Bring 3.5 kV to a bare metal pad, 12 x 12 mm, in the middle of a ceramic plate, and press the plate on the heat sink behind it with about 5 N. The current is a fraction of an ampere.

Take the pad's centre as datum. The seat is a plastic boss 43 mm below it, 9 mm in front of the plate's face, with a 2.9 mm screw. A peg 1.8 mm thick stands 6.8 mm further down. The lead arrives from below with a standard 4.8 x 0.5 push-on receptacle. An earthed cover is 40 mm in front of the plate.

When the plate is changed it moves 1.3 mm towards the spring, which must not take a set. Ozone surrounds it all. 8,000 a year.

One strip of stainless spring steel 301 can be tab, foot and spring, with no joint to corrode in ozone. It is 0.5 mm thick to suit the receptacle, and stamped in a progressive die.

The foot has a screw hole and a 2 mm hole for the peg, so it can't turn. From there an arm 8 mm wide and about 39 long slopes down at 13° and touches the pad about 1 mm from its centre. Its end curls up by 35°, so the plate slides under without catching.

The arm is bent 10° further than it sits, about 6.9 mm at the tip. With I = 0.083 mm⁴ the force is 3 x 190,000 x 0.083 x 6.9 / 39.7³ = 5.2 N. The stress at the root is 5.2 x 40 / 0.33, about 630 MPa, and about 750 with the plate lifted by 1.3 mm. Hard 301 stays elastic at that.

CAD program (CadQuery, mm):

```python
"""Contact spring. Contact spring: it feeds the pad in the middle of the plate, and presses the plate on its heat sink.

The origin is the middle of the screw hole, on top of the boss. +Y points up and +Z away from the plate, so the pad's centre lies at (0, 43, -9).
The spring is drawn as it sits, pressed back by the plate. The die must bend its root 10 degrees further, to 23 instead of 13.
"""

from math import cos, radians, sin
import cadquery as cq

PLATE_T = 1
LAND = 3
BOSS_H = 13
SCREW_CLEAR, PEG_D, PEG_Y = 3.4, 2, -6.8
TERMINAL_W, TERMINAL_T, TERMINAL_BEND, TERMINAL_ANGLE, TERMINAL_CURL = 8, 0.5, 3, 13, 35
TERMINAL_HEEL, TERMINAL_ROOT, TERMINAL_TIP = -9.5, 4.5, 4
TAB_W, TAB_L, TAB_HOLE, TAB_DETENT, TAB_CHAMFER = 4.8, 7.5, 1.4, 3.4, 0.8  # standard 4.8 x 0.5 push-on tab, IEC 61210
TERMINAL_DROP = BOSS_H - LAND - PLATE_T
TERMINAL_ARM = (TERMINAL_DROP - (2 * TERMINAL_BEND + TERMINAL_T) * (1 - cos(radians(TERMINAL_ANGLE)))) / sin(radians(TERMINAL_ANGLE))


def terminal_foot():
    """The terminal's flat foot, with its push-on tab."""
    tab = (
        cq.Workplane("XY")
        .center(0, TERMINAL_HEEL - TAB_L / 2)
        .rect(TAB_W, TAB_L)
        .extrude(TERMINAL_T)
    )
    holes = (
        cq.Workplane("XY")
        .moveTo(0, TERMINAL_HEEL - TAB_L + TAB_DETENT)
        .circle(TAB_HOLE / 2)
        .moveTo(0, 0)
        .circle(SCREW_CLEAR / 2)
        .moveTo(0, PEG_Y)
        .circle(PEG_D / 2)
        .extrude(TERMINAL_T)
    )
    return (
        cq.Workplane("XY")
        .center(0, (TERMINAL_HEEL + TERMINAL_ROOT) / 2)
        .rect(TERMINAL_W, TERMINAL_ROOT - TERMINAL_HEEL)
        .extrude(TERMINAL_T)
        .union(tab)
        .edges("|Z").edges("<<Y[-2]").fillet(0.5)
        .edges("|Z").edges("<Y").chamfer(TAB_CHAMFER)
        .cut(holes)
    )


middle = TERMINAL_BEND + TERMINAL_T / 2
angle, curl = radians(TERMINAL_ANGLE), radians(TERMINAL_CURL)
path = (
    cq.Workplane("YZ")
    .moveTo(TERMINAL_ROOT, TERMINAL_T / 2)
    .threePointArc(
        (TERMINAL_ROOT + middle * sin(angle / 2), TERMINAL_T / 2 - middle * (1 - cos(angle / 2))),
        (TERMINAL_ROOT + middle * sin(angle), TERMINAL_T / 2 - middle * (1 - cos(angle))),
    )
    .polarLine(TERMINAL_ARM, -TERMINAL_ANGLE)
    .tangentArcPoint((middle * (sin(angle) + sin(curl)), middle * (cos(angle) - cos(curl))), relative=True)
    .polarLine(TERMINAL_TIP, TERMINAL_CURL)
)
arm = (
    cq.Workplane("XZ", origin=(0, TERMINAL_ROOT, TERMINAL_T / 2))
    .rect(TERMINAL_W, TERMINAL_T)
    .sweep(path)
)

result = terminal_foot().union(arm)
```
